A sprung lid on an outdoor cable connector swings on one pin, which is fitted once and never removed.
- Datum: the seat on the outside of the first cheek.
- Cheeks: two, of plastic, with 4.1 mm holes; the far seat is 24.2 mm from the datum. Both seats are recesses 7.8 mm in diameter and 0.4 deep.
- Lid arm: 18.5 mm wide between the cheeks, turning on the pin in a slot 4.25 mm wide.
- Spring: coiled round the pin, 6.6 mm inside, pressing the arm on it with about 9 N.
- The pin must not come out either way, and fitting must not crack the plastic.
- Rain and mud; 20,000 openings through 135 degrees.
- 50,000 a year.

Rain rules out plain steel, and the far end has to be formed after fitting, so I chose a ductile stainless, 304. Cold heading makes the head without cutting.

The shank is 4 mm, easy in the 4.1 mm cheek holes and free in the arm's slot. A low domed head, 6.8 mm across and 1.5 high, sits in the first recess.

The other end is hollow: a 3 mm bore starting 1.5 mm inside the far seat leaves a 0.5 mm wall. Only that thin wall has to be spread, which takes much less force on the plastic cheek than riveting a solid end. Flared, it is 5.8 mm across and 0.5 thick, inside the 7.8 mm recess and wider than the hole by 1.7 mm. A pin made in this fitted state would not pass the 4.1 mm holes, so the program draws it as it is made, with the end straight; FLARED = true shows it fitted. It is 26.1 mm long under the head and bored 3.4 mm deep, so that 1.9 mm stands out of the far seat. A straight end only as long as the flare is thick, 0.5 mm, would hold just 2.0 mm³. With the tip tapered by 0.25 mm a side over its last 0.5 mm, the 1.9 mm of wall holds the 9.7 mm³ that the flare takes. The 9 N spring load is small for a pin of this size.

CAD program (OpenSCAD, mm):

```openscad
// Hinge pin as made, its end still straight. That end is flared once the pin is fitted.

$fn = 96;

PIN_D = 4;
PIN_HEAD_D = 6.8;
PIN_HEAD_H = 1.5;
BLOCK_W = 25;
SPOT_DEPTH = 0.4;
PIN_GRIP = BLOCK_W - 2 * SPOT_DEPTH;
FLARE_D = 5.8;
FLARE_T = 0.5;
HOLLOW_D = 3;
HOLLOW_L = 1.5;
PIN_LEAD = 0.25;
STRAIGHT_L = 1.9;  // stands out of the far seat before flaring, with the flare's volume in its wall
FLARED = false;  // true draws the pin as fitted
TAIL = FLARED ? FLARE_T : STRAIGHT_L;

HEAD_FILLET = 0.3;
DOME_H = 0.5;
DOME_R = (pow(PIN_HEAD_D / 2, 2) + pow(DOME_H, 2)) / (2 * DOME_H);
eps = 0.01;

// Points from angle a to angle b, in n steps, from step first on
function arc(centre, r, a, b, n, first = 0) =
    [for (i = [first:n]) let (t = a + (b - a) * i / n) centre + r * [cos(t), sin(t)]];

// A round-headed pin with a tapered tip that stands out by tail.
module hinge_pin(tail) {
    end = -PIN_GRIP - tail;
    fillet_x = PIN_HEAD_D / 2 - HEAD_FILLET;
    dome_y = PIN_HEAD_H - DOME_R;
    dome_a = acos(fillet_x / (DOME_R - HEAD_FILLET));  // where the dome meets its fillet
    fillet_y = dome_y + (DOME_R - HEAD_FILLET) * sin(dome_a);

    rotate_extrude()
        polygon(concat(
            [[0, end], [PIN_D / 2 - PIN_LEAD, end], [PIN_D / 2, end + FLARE_T], [PIN_D / 2, 0]],
            arc([fillet_x, HEAD_FILLET], HEAD_FILLET, -90, 0, 24),
            arc([fillet_x, fillet_y], HEAD_FILLET, 0, dome_a, 24),
            arc([0, dome_y], DOME_R, dome_a, 90, 24, first = 1)
        ));
}

difference() {
    union() {
        hinge_pin(TAIL);
        if (FLARED)
            translate([0, 0, -PIN_GRIP - FLARE_T])  // flared tip
                cylinder(d = FLARE_D, h = FLARE_T);
    }
    // hollow
    translate([0, 0, -PIN_GRIP - TAIL - eps])
        cylinder(d = HOLLOW_D, h = HOLLOW_L + TAIL + eps);
}
```
